The frame carries everything in a hand-held vibrating tool. Datum: the grip tube's vertical axis (x, rearward) and the frame's underside there (z, up).

- Tube, 7.9 to 8.0 mm, enters from below and is gripped by an M5 cross screw at x 8.9, z 6.7. Its wing nut, on the left, pulls 900 N.
- Two 8 mm magnet cores stand at x 19.7 and 41.7, z 13, on M4 × 12 countersunk screws from below. Flux passes between them through the frame.
- A 12 mm wide leaf spring lies on a seat rising 4° forwards to x 56.6, z 46.6; its M4 screw is 6.5 mm behind that edge.
- Side-plate spacers seat 6 mm right of centre, at the M5 screw and at x 62.8, z 40.3. The rear one has a 6 × 1.5 mm pilot, silver brazed into the frame.
- Cord socket: M6 neck, 7.5 mm long with a 2 mm nut, facing rearward at x 65, z 30.7. The coils' current returns through the leaf spring and the frame to its shell.

Needle load: 4.5 N down at x 0. Wiped with disinfectant. 400 a year.

Core seats, spring seat and tube bore must keep their places to each other, so I make one piece: S355 steel, profile cut from 12 mm plate, milled, and powder coated with the seats masked, and also the face under the socket's nut, where the current leaves the frame.

The base is 5 mm thick. Its 60 mm² section exceeds the 50 mm² of an 8 mm core, and the countersunk heads sink into it. The upright is 4.5 mm, which leaves 3 mm of the socket's neck for its 2 mm nut.

The bore is 8.03 mm with a 0.5 mm lead-in below. A 0.8 mm slit and a 2 mm cross cut free the left half of the boss as a jaw, hinged on the 1.5 mm wall round the nose. The M5 thread is in the right half only; the left half has a 5.5 mm clearance hole, so the nut can draw it in. A 7.9 mm tube bends the wall slightly past yield.

The rear spacer gets a 6.1 × 1.6 mm socket, shallow enough to miss the spring screw's blind thread. It is brazed in before the coat.

CAD program (CadQuery, mm):

```python
"""Frame. Here x runs forward from the tube's axis, so the brief's rearward places are negative; y runs to the left."""

import cadquery as cq
from math import acos, atan2, cos, hypot, radians, sin, tan

M4 = 4
M4_DRILL = 3.3
M4_CLEAR = 4.5
M5 = 5
M5_CLEAR = 5.5
RUN_OUT = 1.2
FRAME_W, FRAME_EDGE = 12, 0.4
BASE_LOW, BASE_TOP, BOSS_TOP = 8, 13, 11.5
BACK_X, UPRIGHT_X, BEND_OUT, BEND_IN = -65, -60.5, 15, 10
SHELF_FRONT, SHELF_BACK, SHELF_LOW = -55, -70.3, 39.8
BOSS_BACK, BOSS_STEP, FLARE_Z = -13, -8.5, 36.4
CLAMP_AT, EYE_AT, JACK_Z = (-8.9, 6.7), (-62.8, 40.3), 30.7  # the side plate's two screws, and the jack
SHELF_TAP, JACK_HOLE = 5.7, 6.2
SOCKET_D, SOCKET_DEPTH = 6.1, 1.6  # for the rear spacer; the drill's point stays clear of the spring screw's hole
SINK_D = 9  # for ISO 10642 M4 heads
TUBE_BORE, TUBE_LEAD = 8.03, 0.5  # for a standard 8 mm or 5/16 inch grip tube, which comes from below
NOSE_R, TAPER_X = 5.5, -5  # the thin wall round the bore is the jaw's spring
SLIT_W, CROSS_W = 0.8, 2  # the slit shuts just under a 7.9 tube, and is the jaw's stop when the clamp is tightened empty
SAW_D, SAW_AT = 20, (-6.5, 14.3)  # where the slit runs out in the base
TANGENT = atan2(FRAME_W / 2, TAPER_X) - acos(NOSE_R / hypot(FRAME_W / 2, TAPER_X))
NOSE_X, NOSE_Y = NOSE_R * cos(TANGENT), NOSE_R * sin(TANGENT)
COIL_XS = (-41.7, -19.7)
CORE_L = 28.8
SHIM_T = 0.1  # a shim under the front core, which stops the steel bar on the leaf spring; the rear core stays as much clear, so that the bar doesn't stick
SHELF_SLOPE, FLEX_L = 4, 8  # the flat leaf spring bends from the shelf's slope to level over this length: 440 MPa at most
BAR_T = 5
PIVOT = (-52.6, 0, BASE_TOP + SHIM_T + CORE_L + BAR_T)
RIDGE_X = PIVOT[0] - FLEX_L / 2  # the shelf is level from here on, and its edge stays clear of the spring
SHELF_SCREW = -10.5


def shelf_z(x):
    return PIVOT[2] + (x - PIVOT[0]) * tan(radians(SHELF_SLOPE))


def rounded(corners):
    """A closed outline on XZ from corners (x, z, radius); the first corner is sharp."""
    outline = cq.Workplane("XZ").moveTo(*corners[0][:2])
    for before, (x, z, r), after in zip(corners, corners[1:], corners[2:] + corners[:1]):
        if r == 0:
            outline = outline.lineTo(x, z)
            continue
        corner = cq.Vector(x, z)
        back = (cq.Vector(*before[:2]) - corner).normalized()
        ahead = (cq.Vector(*after[:2]) - corner).normalized()
        half = back.getAngle(ahead) / 2
        start = corner + back * (r / tan(half))
        middle = corner + (back + ahead).normalized() * (r / sin(half) - r)
        end = corner + ahead * (r / tan(half))
        outline = outline.lineTo(start.x, start.y).threePointArc((middle.x, middle.y), (end.x, end.y))
    return outline.close()


def turned(*points):
    """A solid of revolution about z from points (radius, z)."""
    return cq.Workplane("XZ").polyline(points).close().revolve(360, (0, 0), (0, 1))


def drilled(d, depth):
    """The room of a blind hole, with the drill's point."""
    return turned((0, 0), (d / 2, 0), (d / 2, -depth), (0, -depth - 0.3 * d))


def tapped(depth):
    """The room of a blind M4 hole: the thread, and the drill that goes ahead of it."""
    return drilled(M4_DRILL, depth + RUN_OUT).union(turned((0, 0), (M4 / 2, 0), (M4 / 2, -depth), (0, -depth)))


def frame_outline():
    front = FRAME_W / 2  # a little beyond the round nose
    return rounded([
        (front, 0, 0), (front, BOSS_TOP, 0), (BOSS_STEP, BOSS_TOP, 1), (BOSS_STEP - 2, BASE_TOP, 1),
        (UPRIGHT_X, BASE_TOP, BEND_IN), (UPRIGHT_X, FLARE_Z, 2), (SHELF_FRONT - 3, SHELF_LOW, 1), (SHELF_FRONT, SHELF_LOW, 1),
        (SHELF_FRONT, shelf_z(RIDGE_X), 0), (RIDGE_X, shelf_z(RIDGE_X), 0), (SHELF_BACK, shelf_z(SHELF_BACK), 0), (SHELF_BACK, SHELF_LOW + 1, 4),
        (BACK_X, FLARE_Z, 2), (BACK_X, BASE_LOW, BEND_OUT), (BOSS_BACK, BASE_LOW, 0), (BOSS_BACK, 0, 1)])


frame = frame_outline().extrude(FRAME_W / 2, both=True)

# round nose
around_nose = (
    cq.Workplane("XY")
    .polyline([
        (NOSE_X, NOSE_Y), (TAPER_X, FRAME_W / 2), (TAPER_X, FRAME_W), (FRAME_W, FRAME_W),
        (FRAME_W, -FRAME_W), (TAPER_X, -FRAME_W), (TAPER_X, -FRAME_W / 2), (NOSE_X, -NOSE_Y)])
    .threePointArc((NOSE_R, 0), (NOSE_X, NOSE_Y))
    .close()
    .extrude(BOSS_TOP)
)
frame = frame.cut(around_nose)

rims = frame.edges("<Y or >Y").filter(lambda e: e.Center().x < TAPER_X - 1)
nose = frame.edges("not |Z").filter(lambda e: e.Center().x > TAPER_X + 1)
frame = frame.newObject(rims.vals() + nose.vals()).fillet(FRAME_EDGE)

frame = (
    frame
    .copyWorkplane(cq.Workplane("YX"))
    .cskHole(TUBE_BORE, TUBE_BORE + 2 * TUBE_LEAD, 90)
    .copyWorkplane(cq.Workplane("YX", origin=(0, 0, BASE_LOW)))
    .pushPoints([(0, x) for x in COIL_XS])
    .cskHole(M4_CLEAR, SINK_D, 90)
    .copyWorkplane(cq.Workplane("ZX", origin=(CLAMP_AT[0], FRAME_W / 2, CLAMP_AT[1])))
    .cboreHole(M5, M5_CLEAR, FRAME_W / 2)
)

# slit
slit = (
    cq.Workplane("XZ")
    .moveTo(BOSS_BACK / 2, BASE_TOP / 2)
    .rect(-BOSS_BACK, BASE_TOP)
    .extrude(SLIT_W / 2, both=True)
)
saw = cq.Workplane("XZ").moveTo(*SAW_AT).circle(SAW_D / 2).extrude(SLIT_W / 2, both=True)
frame = frame.cut(slit.union(saw))

# cross cut
cross = (
    cq.Workplane("XY", origin=(BOSS_BACK - CROSS_W, -SLIT_W / 2, BASE_LOW))
    .box(CROSS_W, FRAME_W, BASE_TOP, centered=False)
)
frame = frame.cut(cross)

socket = (
    drilled(SOCKET_D, SOCKET_DEPTH)
    .rotate((0, 0, 0), (1, 0, 0), 90)
    .translate((EYE_AT[0], -FRAME_W / 2, EYE_AT[1]))
)
shelf_hole = (
    tapped(SHELF_TAP)
    .translate((SHELF_SCREW, 0, 0))
    .rotate((0, 0, 0), (0, 1, 0), -SHELF_SLOPE)
    .translate(PIVOT)
)
frame = frame.cut(socket).cut(shelf_hole)

frame = frame.copyWorkplane(cq.Workplane("ZY", origin=(BACK_X, 0, JACK_Z))).hole(JACK_HOLE)

result = frame
```
